- The last gear of a side brush drive. It carries the brush itself, under the robot.
- Datum: the gear's axis and the top of the chassis floor (z = 0, up positive).
- It is driven at 14 mm centre distance by an acetal pinion of 12 teeth, module 0.5, 20°, shift +0.3, which lies from z 2.2 to 5.6. Another wheel passes over it at z 5.6.
- It turns in an acetal bearing of 8.15 mm bore, from z 2.1 down to −2. From above, a fixed 2 mm steel pin reaches down to z 1.1.
- The brush has a square socket of 5.15 mm, from z −4.2 to −6.9. A 2.2 x 6.5 mm thread-forming screw holds it from below, through a web 1.2 mm thick.
- 0.05 N m peak, 150 rpm.
- Hair and grit below, grease above. Between bearing and brush a felt washer of 8.2 mm bore, 15 mm outside, lies round the shaft from z −2.1 to −4.1 and keeps them apart.
- 200,000 a year.

Pinion and bearing are both acetal, so I choose PA6: unlike plastics wear less on each other. One injection moulding joins wheel, shaft and drive peg, which saves a press joint under load.

The centre distance asks for 44 teeth, with a shift of −0.3. Their face runs from z 2.2 to 5.2, which leaves 0.4 mm under the wheel above. The web is 1.8 mm thick inside a 17 mm recess, so the disc cools evenly.

Below the teeth an 8 mm journal runs down to z −4.1, through the bearing and the felt washer, and just short of the brush. Then a 5 mm square takes the torque to z −6.9. At 0.05 N m it sees only about 2 MPa, so the screw merely holds the brush up. Chamfered edges lead the square into its socket.

The upper bore is 2.1 mm and runs on the steel pin, which steadies the gear above its bearing. The lower bore, 1.75 mm, takes the screw's thread. It is 7.7 mm deep, more than the screw's 5.3 mm reach.

The model, in CadQuery:

```python
"""Side output gear."""

import cadquery as cq
from math import acos, cos, degrees, pi, radians, sin, tan


def polar(radius, angle):
    return radius * cos(radians(angle)), radius * sin(radians(angle))


DRAFT = 0.6
LEAN = tan(radians(DRAFT))
SMALL_PILOT = 1.75
FLOOR = 13
FINE = 0.5
SHIFT = 0.3
BACKLASH = 0.12
SIDE_TEETH = 44
GEAR_PIN = 2
WEB = 1.8
SIDE_PIN_Z = (-0.9, 13.1)
SIDE_SQUARE = 5
SIDE_LEVELS = (2.2, 5.6, 9)
SIDE_FACE = 3
BRUSH_SEAT = 6.1
HUB_PIN_L = 12


def teeth(profile, module, count, shift):
    """Spur teeth, 20 degrees, with a gap on the x axis, drawn on the given workplane."""
    pitch, involute, step = module * count / 2, lambda a: tan(a) - a, 360 / count
    base, root, tip = pitch * cos(radians(20)), pitch - (1.25 - shift) * module, pitch + (1 + shift) * module
    thick = module * (pi / 2 + 2 * shift * tan(radians(20)) - BACKLASH / 2)
    half = lambda r: degrees(thick / 2 / pitch + involute(radians(20)) - involute(acos(min(base / r, 1))))
    foot = max(base, root)
    middle = (foot + tip) / 2

    profile = profile.moveTo(*polar(root, step / 2 - half(root)))
    for a in ((k + 0.5) * step for k in range(count)):
        if root < base:
            profile = profile.lineTo(*polar(base, a - half(base)))
        profile = (
            profile
            .threePointArc(polar(middle, a - half(middle)), polar(tip, a - half(tip)))
            .threePointArc(polar(tip, a), polar(tip, a + half(tip)))
            .threePointArc(polar(middle, a + half(middle)), polar(foot, a + half(foot)))
        )
        if root < base:
            profile = profile.lineTo(*polar(root, a + half(root)))
        profile = profile.threePointArc(polar(root, a + step / 2), polar(root, a + step - half(root)))
    return profile.close()


def level(z):
    return cq.Workplane("XY", origin=(0, 0, z))


low, high, journal, tip = SIDE_LEVELS[0], SIDE_LEVELS[0] + SIDE_FACE, -4.1, BRUSH_SEAT - FLOOR
pin_end = SIDE_PIN_Z[1] - HUB_PIN_L - 0.3

# toothed wheel, recessed down to its web
wheel = teeth(level(low), FINE, SIDE_TEETH, -SHIFT).extrude(high - low)
recess = level(high).circle(17 / 2).extrude(low + WEB - high, taper=3)

# hub, journal and square end
hub = level(low + WEB).circle(5.6 / 2).extrude(high - low - WEB)
shaft = level(low).circle(8 / 2).extrude(journal - low)
square = (
    level(journal)
    .rect(SIDE_SQUARE, SIDE_SQUARE)
    .extrude(tip - journal)
    .edges("|Z").fillet(0.5)
    .faces("<Z").edges().chamfer(0.3)
)

# pin hole from above and tapered pilot hole from below, each with a lead-in
pin = (GEAR_PIN + 0.1) / 2
pilot = SMALL_PILOT / 2
taper = (pin_end - tip) * LEAN / 2
bore = (
    cq.Workplane("XZ")
    .polyline([
        (0, high),
        (pin + 0.3, high),
        (pin, high - 0.3),
        (pin, pin_end),
        (pilot - taper, pin_end),
        (pilot + taper, tip + 0.3),
        (pilot + taper + 0.3, tip),
        (0, tip),
    ])
    .close()
    .revolve(360, (0, 0, 0), (0, 1, 0))
)

result = wheel.cut(recess).union(hub).union(shaft).union(square).cut(bore)
```
